- Carries an autosampler's sample needle through an upright stroke of 53 mm.
- Datum: needle axis, x right, y rearward; heights from the carriage's top, on which the holder lands at the bottom of its stroke.
- Carriage top: x -57 to 7, y -12 to 42. A motor plate with screw heads stands 4.4 mm high on it, from x -56 to -16.
- Lead nut at (-36, 15): 8 mm barrel, 22 mm flange with its underside at 21 mm, screw holes 8 mm to front and rear.
- Two 4.96 mm steel guide rods at (-8.5, 7) and (-8.5, 30) slide through. Clips on them bear on the holder at 21 mm and load it with 39 N when it is raised.
- Needle union: 9.9 mm across, from 12 to 30 mm high, with a 9 mm connector below it down to 1 mm. Its height must be adjustable.
- A sensor bracket sits on top, with screws at (-41, -5) and (-20, 5).
- 400 a year, run without grease.

The lead nut lifts at one side and the load hangs 27.5 mm away on the rods, so the holder wants to tilt. 39 x 27.5 = 1,070 N mm has to be held by the rods' bores. Over their 21 mm of length that is 51 N at the ends; a block 15 mm thick throughout would make it 71 N.

So the block is 21 mm thick at the rods and the needle, and lands there. Over the motor it is 15 mm, and its underside stays 6 mm up, clear of the screw heads.

Acetal slides dry on steel and is milled from plate. The rear bore is reamed to 5.03 mm and guides; the front one, at 5.1 mm, only stops turning, so a small error in the rods' spacing doesn't jam it.

The needle's union sits in a 10 mm through bore, which also takes the connector. An M4 set screw from the front grips it at the height chosen. The M3 threads for nut and bracket are blind, from the top.

The part in CadQuery (millimetres):

```python
"""Needle holder, drawn raised by its stroke of 53 mm.

The needle axis is at x 0, y 300 and the carriage's top at z 264, so the brief's heights on the holder count from z 317.
"""

import cadquery as cq

NEEDLE_Y = 300
NEEDLE_STROKE = 53
CARRIAGE_X = (-57, 7)
CARRIAGE_TOP = 264
LIFT, GUIDES, GUIDE_BORES = (-36, 315), [(-8.5, 307), (-8.5, 330)], (5.1, 5.03)  # the rear rod guides, the front one keeps the holder from turning
HOLDER_Y = (288, 337)
HOLDER_LOW = CARRIAGE_TOP + NEEDLE_STROKE
HOLDER_TOP = 338
SENSOR_BAR = (-24, -16)
UNION_Z = 329
PITCH = {3: 0.5}

NUT_SCREWS = [(LIFT[0], LIFT[1] + y) for y in (-8, 8)]
SENSOR_SCREWS = [(-41, 295), (sum(SENSOR_BAR) / 2, 305)]
UNION_GRUB = (0, NEEDLE_Y - 4.95, UNION_Z + 3)  # sets the needle's depth


def block(x, y, z):
    return cq.Workplane("XY", origin=(x[0], y[0], z[0])).box(
        x[1] - x[0], y[1] - y[0], z[1] - z[0], centered=False
    )


def tap(body, points, d, depth):
    """A blind thread with its core hole."""
    return (
        body.pushPoints(points).hole(d, depth)
        .pushPoints(points).hole(round(d - PITCH[d], 1), depth + 3 * PITCH[d])
    )


def tap_out(tip, d, length=12):
    """The thread of a set screw, outward from just inside its tip."""
    return cq.Workplane("XZ", origin=tip).workplane(offset=-2).circle(d / 2).extrude(length)


holder = block((-47, CARRIAGE_X[1]), HOLDER_Y, (HOLDER_LOW + 6, HOLDER_TOP))
holder = holder.union(block((-15.5, CARRIAGE_X[1]), HOLDER_Y, (HOLDER_LOW, HOLDER_TOP)))  # lands on the carriage

holder = holder.copyWorkplane(cq.Workplane("XY", origin=(0, 0, HOLDER_TOP)))
holder = holder.pushPoints([LIFT]).hole(8.2)
holder = tap(holder, NUT_SCREWS, 3, 11.5 - 3.5)  # less the nut's flange
holder = tap(holder, SENSOR_SCREWS, 3, 11.5)
for place, d in zip(GUIDES, GUIDE_BORES):
    holder = holder.pushPoints([place]).hole(d)
holder = holder.pushPoints([(0, NEEDLE_Y)]).hole(10)
holder = holder.cut(tap_out(UNION_GRUB, 4))

result = holder
```
